When a two-chamber vacuum pump stops, one chamber may be left at low pressure, which makes the next start hard. A soft hose, 4 mm outside and 2.5 mm bore, joins the chambers so that they even out within seconds. Design the fitting at each end of it. It goes into a 3.00 mm hole through an aluminium wall, from above, and must hold without thread or sealant. While the pump runs, the chambers work in opposite phase with up to 90 kPa between them, and no more than 2 L/min may pass. We use 6,000 a year.

The leak while running sets the hole. Air at the speed of sound passes about 12 L/min for each mm², so a 0.4 mm orifice (0.126 mm²) lets through 1.5 L/min at most. A plain 1.5 mm bore would pass 21.

A 0.4 mm drill wanders and breaks in a long hole. So the nipple is bored 1.5 mm from the hose end, and only the last 1.7 mm is drilled fine. Free-cutting brass, turned from 4 mm bar, suits both drills.

The shank is 3.025 mm across and 5 mm long, pressed into the 3.00 mm hole up to a 4 mm collar. Above it a 2.7 mm neck ends in a 3.1 mm barb, which stretches the 2.5 mm hose by a quarter and holds it without a clip.

The model, in build123d:

```python
"""Balance nipple."""

from build123d import *

JET_FIT, JET_SHANK, JET_COLLAR, JET_TAIL, JET_BARB, JET_NECK, JET_L, JET_BORE, ORIFICE = 3.025, 5, 4, 2.7, 3.1, 2, 6, 1.5, 0.4


def turned(*points, mode=Mode.ADD):
    """Revolves a section of (radius, z) points about Z; a third number rounds that corner."""
    with BuildPart() as body:
        with BuildSketch(Plane.XZ) as section:
            Polygon(*[point[:2] for point in points], align=None)
            for r, z, radius in (point for point in points if len(point) == 3):
                fillet(section.vertices().sort_by_distance((r, z))[0], radius)
        revolve(axis=Axis.Z)
    add(body.part, mode=mode)


with BuildPart() as nipple:  # its orifice lets the chambers even out after a stop
    fit, tail = JET_FIT / 2, JET_TAIL / 2
    turned((ORIFICE / 2, -JET_SHANK), (fit - 0.2, -JET_SHANK), (fit, 0.5 - JET_SHANK), (fit, 0), (JET_COLLAR / 2, 0), (JET_COLLAR / 2, 1), (tail, 1),
           (tail, 1 + JET_NECK), (JET_BARB / 2, 1 + JET_NECK), (tail - 0.2, JET_L), (JET_BORE / 2, JET_L), (JET_BORE / 2, -3), (ORIFICE / 2, -3.3))

result = nipple.part
```
